A ratchet pawl in a dividing head needs a fixed point beside it, which holds the far end of its spring and stops its finger. The point stands on a flat face with an 8 mm hole, in one place through an 11 mm plate and in the other 11 mm deep in a casting, and nothing may come out behind the plate. Taking the hole's axis and that face as datums, the spring, 6 mm across and pressing with 6 N, lies 6 mm above the face and ends 1 mm short of the axis; the finger, which reaches from the face to 11.9 mm above it, touches at 5 mm from the axis, at right angles to the spring. There are two per head, 2,000 a year, they sit in oil, and they must not turn.

With only 6 N to hold, the fit in the hole matters more than strength. The shank is knurled to 8.02 mm for a press fit, which also keeps the spring's pocket facing the pawl. It's 10 mm long, so it stays 1 mm inside the plate and clears the bottom of the blind hole, and its end is tapered to start straight.

The head is 10 mm across, which puts its side where the finger touches, and 11.8 mm high, about the height of the finger. Its shoulder sits on the face and sets the height. A 6.2 mm pocket, 4 mm deep, is milled into the side 6 mm up and ends 1 mm short of the axis, so the spring can't slip off.

It's a small turned piece, so free-cutting 11SMnPb30 suits it; tumbling takes off the burrs.

CAD program (build123d, mm):

```python
"""Spring post."""

from build123d import *

PIVOT_LENGTH = 12
PAWL_THICK = 11.8
POCKET_D = 6.2
POST_POCKET = 4
POST_D = 10
POST_SHANK = 8
POST_SUNK = 10
PRESS = 0.02
LOW = (Align.CENTER, Align.CENTER, Align.MIN)


def section(points):
    """Half section (radius, z) of a turned piece."""
    return Plane.XZ * Face(Wire.make_polygon(points))


shank = (POST_SHANK + PRESS) / 2
with BuildPart() as post:
    revolve(section([(0, PAWL_THICK), (POST_D / 2 - 0.5, PAWL_THICK), (POST_D / 2, PAWL_THICK - 0.5), (POST_D / 2, 0), (shank, 0),
                     (shank, 1 - POST_SUNK), (shank - 0.5, -POST_SUNK), (0, -POST_SUNK)]), Axis.Z)
    with Locations(Location((0, -POST_D / 2, PIVOT_LENGTH / 2), (-90, 0, 0))):
        Cylinder(POCKET_D / 2, POST_POCKET, align=LOW, mode=Mode.SUBTRACT)

result = post.part
```
